Between the roll and pitch axes of a heavy robot's wrist, this hollow piece carries a yoke with a 2,400 kg load centred up to 1.17 m from the wrist centre, and lets drive shafts through. From that centre, with x forward along the roll axis and y along the pitch axis, the roll reducer's output ends at x = −425 (pilot Ø300 × 8, 20 M16 on Ø430) and a Ø120 shaft cartridge enters there with its flange at x = −399; the pitch reducer sits at y = −225 with a Ø440 spigot and 36 M12 on Ø484, and opposite it the yoke turns on a bonded sleeve of Ø146 bore and 45 mm length that ends at y = 222, around a Ø110 cartridge. The yoke leaves a radius of 270 mm about the pitch axis as far as y = 180 and swings ±120°; spray and dust, 30 a year.

It is two tubes that cross: a neck along the roll axis and a barrel along the pitch axis, cored as one ductile iron sand casting.

The neck is oval, about 350 × 390 mm in the middle with a 26 mm wall. The load bends it there with 23.5 kN × 1.45 m = 34 kN m, which gives about 15 MPa across its narrower width. It slims toward the barrel, to leave the yoke its swing. At the back it spreads into a Ø548 flange for the reducer's screws, with pilot bore and cartridge seat on the same centre.

The barrel, up to 263 mm in radius, stays 7 mm inside the yoke. It is open toward the pitch reducer, so three of its four mitre gears go in that way. On the far side it draws in to 194 mm, closes at y = 176, and ends in a trunnion machined for the sleeve, with 18 mm of wall around the cartridge. Neck and barrel each have a tapped grease port. The nipple goes in the neck; the barrel's port takes a low screw plug, as a nipple stands about 10 mm high there and would strike the yoke.

CAD program (build123d, mm):

```python
"""Wrist body."""

import math
from collections import namedtuple
from functools import cache
from build123d import *

FOREARM = 1440  # elbow to the wrist centre, along A4
LEAD = 1  # lead-in chamfer of bores, spigots and shafts
SLIP = 0.04
MILLED_SLIP = 0.16
LIGHT_PRESS = 0.02
Thread = namedtuple("Thread", "d pitch head socket clear sink")
M6 = Thread(6, 1, 10, 5, 6.6, 11)
M12 = Thread(12, 1.75, 18, 10, 13.5, 20)
M16 = Thread(16, 2, 24, 14, 17.5, 26)
M10_FINE, PORT_THREAD_L = Thread(10, 1, 14, 5, 0, 0), 12  # grease nipples DIN 71412 and drain plugs DIN 908
ZERO_D, ZERO_DEPTH = 10, 12  # each axis has a reamed hole in both its links; a gauge enters the pair at zero, to master the encoder
Screws = namedtuple("Screws", "thread length grip spots")  # grip: from under the head to the tapped face
Cut = namedtuple("Cut", "kind way at spots d depth thread outer", defaults=[None, None])  # goes into the face that looks along way
WAYS = {"+X": (1, 0, 0), "-X": (-1, 0, 0), "+Y": (0, 1, 0), "-Y": (0, -1, 0), "+Z": (0, 0, 1), "-Z": (0, 0, -1)}
CENTRE = ((0, 0),)


def polar(radius, angle, about=(0, 0)):
    return about[0] + radius * math.cos(math.radians(angle)), about[1] + radius * math.sin(math.radians(angle))


def ring(circle, count, start=0.5, about=(0, 0)):
    """Evenly spaced spots on a bolt circle; start is the first one's place, in pitches."""
    return tuple(polar(circle / 2, 360 * (k + start) / count, about) for k in range(count))


def face(way, at, spot=(0, 0)):
    """The plane that looks along way at that coordinate; spot gives the other two, in the order x, y, z."""
    if isinstance(way, Plane):
        return Plane(way.from_local_coords((*spot, at)), x_dir=way.x_dir, z_dir=way.z_dir)
    origin = list(spot)
    origin.insert("XYZ".index(way[1]), at)
    return Plane(tuple(origin), x_dir=(0, 1, 0) if way[1] == "X" else (1, 0, 0), z_dir=WAYS[way])


def tapped(way, at, screws, through=None, spots=None):
    depth = through or screws.length - screws.grip + 2 * screws.thread.pitch
    return Cut("tap through" if through else "tap", way, at, spots or screws.spots, screws.thread.d, depth, screws.thread)


def seat(way, at, d, depth, spots=CENTRE):
    return Cut("seat", way, at, spots, d, depth)


def spigot(way, at, d, depth, outer):
    return Cut("spigot", way, at, CENTRE, d, depth, outer=outer)


def reamed(way, at, d, depth, spots):
    return Cut("ream", way, at, spots, d, depth)


def port(way, at, spot, depth):
    """A tapped hole for a grease nipple or a drain plug; in a deep one, only the mouth is tapped."""
    return Cut("port" if depth > 3 * PORT_THREAD_L else "tap through", way, at, (spot,), M10_FINE.d, depth, M10_FINE)


def zero_hole(way, at=0, spot=(0, 0), depth=ZERO_DEPTH):
    return reamed(way, at, ZERO_D, depth, (spot,))


def outline(*corners):
    """A polygon through (x, y) or (x, y, corner radius), facing +z; a negative radius is a bevel in that round's place"""
    if sum(a[0] * b[1] - a[1] * b[0] for a, b in zip(corners, corners[1:] + corners[:1])) < 0:
        corners = corners[::-1]
    points, edges, ends = [Vector(*c[:2]) for c in corners], [], []
    for k, corner in enumerate(corners):
        p, r = points[k], corner[2] if len(corner) > 2 else 0
        back, ahead = (points[k - 1] - p).normalized(), (points[(k + 1) % len(points)] - p).normalized()
        half = math.radians(back.get_angle(ahead)) / 2
        ends.append((p + back * abs(r) / math.tan(half), p + ahead * abs(r) / math.tan(half)))
        if r < 0:
            edges.append(Edge.make_line(*ends[k]))
        elif r:
            edges.append(Edge.make_three_point_arc(ends[k][0], p + (back + ahead).normalized() * (r / math.sin(half) - r), ends[k][1]))
    edges += [Edge.make_line(a[1], b[0]) for a, b in zip(ends, ends[1:] + ends[:1])]
    shape = Face(Wire(edges))
    return shape if shape.normal_at().Z > 0 else -shape


def lathed(*profile, way="+Z", spot=(0, 0), mode=Mode.ADD):
    """Revolves the profile of (radius, coordinate along the axis[, corner radius]) about an axis through spot."""
    axis = face("+" + way[1], 0, spot)
    revolve(axis * (Plane.XZ * outline(*profile)), Axis(axis.origin, axis.z_dir), mode=mode)


def machine(*cuts):
    """Cuts holes and seats. A blind thread has its tap drill three pitches deeper; a seat or reamed hole has a lead-in; a grease way ends in the drill's point."""
    tools = []
    for cut in cuts:
        r, depth = cut.d / 2, cut.depth
        if cut.kind in ("tap", "port"):
            core, (tap, drill) = (cut.d - cut.thread.pitch) / 2, (depth, depth + 3 * cut.thread.pitch) if cut.kind == "tap" else (PORT_THREAD_L, depth)
            profile = [(r, 0), (r, -tap), (core, -tap), (core, -drill), (0, -drill)]
        elif cut.kind in ("seat", "ream"):
            lead = LEAD if cut.kind == "seat" else LEAD / 2
            profile = [(r + lead, 0), (r, -lead), (r, -depth), (0, -depth)]
        elif cut.kind == "countersink":
            profile = [(cut.outer / 2, 0), (r, r - cut.outer / 2), (r, -depth), (0, -depth)]
        elif cut.kind == "spigot":
            profile = [(r - LEAD, 0), (r, -LEAD), (r, -depth), (cut.outer / 2, -depth), (cut.outer / 2, 0)]
        else:
            profile = [(r, 0), (r, -depth), (0, -depth - 0.6 * r * (cut.kind == "way"))]
        tool = Solid.revolve(Plane.XZ * outline(*[(0, 0)] * (cut.kind != "spigot"), *profile), 360, Axis.Z)
        tools += [face(cut.way, cut.at, spot) * tool for spot in cut.spots]
    if tools:
        add(tools, mode=Mode.SUBTRACT)


DRUM_END = 900
ROLL_FACE, NECK_X, ROLL_FLANGE_R = -425, -388, 274
NECK = ((NECK_X - 4, 234, 245), (-340, 200, 218), (-280, 177, 196), (-200, 168, 185), (-80, 164, 180))  # x, half width and half height of its oval sections
NECK_WALL = 26
BARREL_R, BARREL_NEAR, BARREL_FAR = 262, -225, 176
BARREL_STEP, BARREL_FAR_R = 24, 194  # beyond this y the barrel draws in
TRUNNION_R, NECK_FLOOR = 78, -352  # as cast
TRUNNION_D, TRUNNION_L = 146, 45
PITCH_FACE = -310
ROUND = 0.552  # how far toward the corner the tangents of a quarter circle reach
GEAR_FLOOR = 222
Key = namedtuple("Key", "width height length shaft_depth hub_depth inset count", defaults=[1])
KEY_10 = Key(10, 8, 50, 5, 3.3, 5)
TWIN_KEYS = KEY_10._replace(length=32, inset=2, count=2)  # two shallow keys, opposite each other, for narrow gears on hollow shafts
Spline = namedtuple("Spline", "count minor major width")  # straight-sided, centred on the minor diameter after ISO 14
SPLINE_100 = Spline(10, 92, 100, 14)
Clip = namedtuple("Clip", "d t groove slot band stand")  # stand: from the shaft's end to the hub that it holds
CLIP_60 = Clip(60, 2, 57, 2.15, 5.8, 5)
CLIP_100 = Clip(100, 3, 96.5, 3.15, 9, 9)
Ring = namedtuple("Ring", "bore outside width number", defaults=[None])
B61813 = Ring(65, 85, 10, 61813)
Teeth = namedtuple("Teeth", "module count width")
Round = namedtuple("Round", "outside inside grooves keyseats keyway teeth cuts spline leads", defaults=[(), (), (), None, None, (), None, True])


def hub_seat(clip, hub):
    """A shaft's end that takes a hub of that length."""
    return clip.d - SLIP, clip.stand + hub


def shaft(outside, clip, key, far=None, inside=(), grooves=()):
    """A shaft with a circlip and a key or spline at z = 0, and with those of far at its other end."""
    if isinstance(key, Spline):
        return Round(outside, inside, ((clip, clip.stand),), spline=key)
    total = sum(length for _, length in outside)
    grooves, keyseats = ((clip, clip.stand), *grooves), ((key, clip.stand + key.inset),)
    if far:
        far_clip, far_key = far
        grooves += ((far_clip, total - far_clip.stand + far_clip.slot),) if far_clip else ()
        keyseats += ((far_key, total - (far_clip.stand if far_clip else 0) - far_key.inset - far_key.length),)
    return Round(outside, inside, grooves, keyseats)


Mitre = namedtuple("Mitre", "teeth bore key dish back hub nose")  # dish and back: from the cones' apex
LARGE_MITRE = Mitre(Teeth(5, 32, 26), 60, TWIN_KEYS, 85, 127, 104, 76)
ROLL_INPUT_END = FOREARM - 727
PITCH_CARTRIDGE_D, PITCH_CARTRIDGE_BACK = 120, 407
PITCH_CARTRIDGE_SCREWS, SIDE_CARTRIDGE_SCREWS = Screws(M6, 20, 8, ring(140, 4)), Screws(M6, 20, 8, ring(132, 4))
SIDE_CARTRIDGE_D = 110
Reducer = namedtuple("Reducer", "ratio kg carrier length front flange rear pilot case_screws case_sink carrier_screws through rings input input_end bearings dowels drains guard",
                     defaults=[True, (), (), None])
GUARD_T = 6
GUARD_SCREWS = Screws(M6, 16, GUARD_T, ring(600, 6))


def input_shaft(clip, key, hub, body_d, body_l, inside=()):
    return shaft((hub_seat(clip, hub), (body_d, body_l - 60), (body_d + 14, 20), (body_d, 40)), clip, key, inside=inside)


ROLL_REDUCER = Reducer(341, (100, 190, 11.9), 490, 225, (560, 8), (640, 25, FOREARM + ROLL_FACE - DRUM_END), (520, 60), (300, 8), Screws(M16, 240, 212, ring(600, 24)), 18,
                       (Screws(M16, 220, 192, ring(430, 20)),), True, (460, 550),
                       input_shaft(CLIP_100, SPLINE_100, 36, 112, 240, ((B61813.outside - LIGHT_PRESS, B61813.width), (74, 275))), -ROLL_FACE - ROLL_INPUT_END, guard=GUARD_SCREWS)
PITCH_REDUCER = Reducer(341, (38, 130, 6.6), 420, 175, (452, 6), (520, 35, BARREL_NEAR - PITCH_FACE), (440, 90), (200, 8), Screws(M12, 55, 37, ring(484, 36)), 13,
                        (Screws(M16, 70, 46, ring(364, 26)), Screws(M16, 70, 46, ring(274, 20))), False, (228, 455),
                        input_shaft(CLIP_60, TWIN_KEYS, 42, 76, 150), PITCH_FACE + LARGE_MITRE.dish - CLIP_60.stand)


def oval(x, near, far, high, square=ROUND):
    """A section across x, from y = near to far."""
    return Face(Wire([Edge.make_bezier((x, 0, z), (x, full * y, z), (x, y, full * z), (x, y, 0)) for y, full in ((near, square), (far, ROUND)) for z in (high, -high)]))


def neck(less=0):
    with BuildPart() as tube:
        loft([oval(x, less - wide, wide - less, high - less) for x, wide, high in NECK])
    return tube.part


@cache
def wrist_body_skin():
    with BuildPart() as body:
        lathed((0, ROLL_FACE), (ROLL_FLANGE_R, ROLL_FACE), (ROLL_FLANGE_R, NECK_X - 1, -6), (0, NECK_X + 5), way="+X")
        lathed((0, BARREL_NEAR), (BARREL_R - 4, BARREL_NEAR), (BARREL_R + 1, 0), (BARREL_R, BARREL_STEP, 20), (BARREL_FAR_R + 8, BARREL_STEP + 22, -16), (BARREL_FAR_R, BARREL_FAR, -11),
               (TRUNNION_R + 1, BARREL_FAR), (TRUNNION_R, GEAR_FLOOR), (0, GEAR_FLOOR), way="+Y")
        add(neck())
    return body.part


@cache
def wrist_body_room():
    with BuildPart() as room:
        add(neck(NECK_WALL))
        split(bisect_by=Plane.YZ.offset(NECK_FLOOR))
        seat_end = BARREL_NEAR + 55
        lathed((0, BARREL_NEAR - 30), (200, BARREL_NEAR - 30), (200, seat_end), (BARREL_R - 26, seat_end, -6), (BARREL_R - 24, BARREL_STEP - 20, -9), (BARREL_FAR_R - 18, BARREL_STEP + 2, -28),
               (BARREL_FAR_R - 24, BARREL_FAR - 24, -14), (0, BARREL_FAR - 24), way="+Y")
    return room.part


PITCH_CARTRIDGE_SEAT = -PITCH_CARTRIDGE_BACK + PITCH_CARTRIDGE_SCREWS.grip
NECK_PORT = Plane((NECK[2][0], NECK[2][1] + 0.1, 0), z_dir=(0.25, 1, 0))
BARREL_PORT = Plane((0, -100, 1 - BARREL_R), z_dir=(0, -0.02, -1))
WRIST_BODY_CUTS = (seat("-X", ROLL_FACE, ROLL_REDUCER.pilot[0], PITCH_CARTRIDGE_SEAT - ROLL_FACE), seat("-X", PITCH_CARTRIDGE_SEAT, PITCH_CARTRIDGE_D, NECK_FLOOR - PITCH_CARTRIDGE_SEAT),
                   tapped("-X", ROLL_FACE, ROLL_REDUCER.carrier_screws[0]), tapped("-X", PITCH_CARTRIDGE_SEAT, PITCH_CARTRIDGE_SCREWS),
                   seat("-Y", BARREL_NEAR, PITCH_REDUCER.rear[0], 55), tapped("-Y", BARREL_NEAR, PITCH_REDUCER.case_screws),
                   spigot("+Y", GEAR_FLOOR, TRUNNION_D - MILLED_SLIP, TRUNNION_L, 2 * TRUNNION_R + 6),
                   seat("+Y", GEAR_FLOOR, SIDE_CARTRIDGE_D, GEAR_FLOOR - BARREL_FAR + 24), tapped("+Y", GEAR_FLOOR, SIDE_CARTRIDGE_SCREWS),
                   *(port(plane, 0, CENTRE[0], 36) for plane in (NECK_PORT, BARREL_PORT)), zero_hole("+Y", ROLL_FLANGE_R, (ROLL_FACE + 14, 0)), zero_hole("+Z", BARREL_FAR_R + 3, (0, 140)))


@cache
def make_wrist_body():
    with BuildPart() as body:
        add(wrist_body_skin())
        add(wrist_body_room(), mode=Mode.SUBTRACT)
        machine(*WRIST_BODY_CUTS)
    return body.part


result = make_wrist_body()
```
